- Pulls a drum's tension hoop down toward an anchor on the drum's side. Ten per drum, 8,000 a year.
- Datum: the hook's straight axis, and the top of the hoop.
- Hoop: its outer face is 1.9 mm from the axis. On top it has a lip 0.8 mm wide, then a groove 2 mm wide and 1 mm deep.
- Anchor: a 4.3 mm hole on the axis, from 24 to 32 mm below the datum.
- Nut: M4, 12 mm long, bearing on the anchor's underside.
- Load 200 N. As the skin stretches, the hook must be drawn down by up to 6.4 mm more.
- The player's hand passes above: no higher than 5 mm over the hoop, and nothing sharp. Sideways, stay within 5 mm of the axis.
- Handled, and exposed to damp air.

Eight thousand a year pays for cold heading, so the hook is bolt steel 23MnB4, headed, thread-rolled and nickel-plated. Rolling fixes the plain shank at the thread's pitch diameter, 3.55 mm.

The head is a low dome, 2.8 mm above the hoop, smooth to the hand. It is set 0.75 mm toward the hoop, and a 1 mm slot under it takes the 0.8 mm lip. What remains beyond the slot is a claw 0.7 mm deep, which drops into the groove and cannot slide off.

The lip pulls 2.3 mm off the axis. At worst the shank sees 200 x 2.3 / 4.4 = 104 MPa in bending and 20 in tension, which this steel carries easily.

Length is 40 mm, with 18 mm of thread. The nut starts with 8 mm engaged, and 10 mm of thread lies above it, more than the 6.4 mm of travel.

CAD program (FreeCAD, mm):

```python
"""Hook. z = 0 lies on the hoop's lip; the claw points to -x."""

import FreeCAD as App
import Part
from FreeCAD import Vector

HOOK_D, HOOK_THREAD, HOOK_THREAD_L, HOOK_L = 3.55, 4, 18, 40  # M4 rolled on its pitch diameter
HOOK_HEAD_D, HOOK_HEAD_X, HOOK_DOME_R, CLAW, CLAW_SLOT = 5.4, -0.75, 3.5, 0.7, 1

dome = Part.makeSphere(HOOK_DOME_R, Vector(0, 0, -CLAW), Vector(0, 0, 1), 0, 90, 360)
rim = Part.makeCylinder(
    HOOK_HEAD_D / 2, 3 * HOOK_DOME_R, Vector(HOOK_HEAD_X, 0, -1.5 * HOOK_DOME_R)
)
slot = Part.makeBox(
    CLAW_SLOT,
    2 * HOOK_HEAD_D,
    2 * CLAW,
    Vector(-HOOK_D / 2 - CLAW_SLOT, -HOOK_HEAD_D, -2 * CLAW),
)
head = dome.common(rim).cut(slot)

shank = Part.makeCylinder(HOOK_D / 2, HOOK_L, Vector(0, 0, -HOOK_L))
thread = Part.makeCylinder(HOOK_THREAD / 2, HOOK_THREAD_L, Vector(0, 0, -HOOK_L))

result = head.fuse(shank).fuse(thread).removeSplitter()
Part.show(result)
```
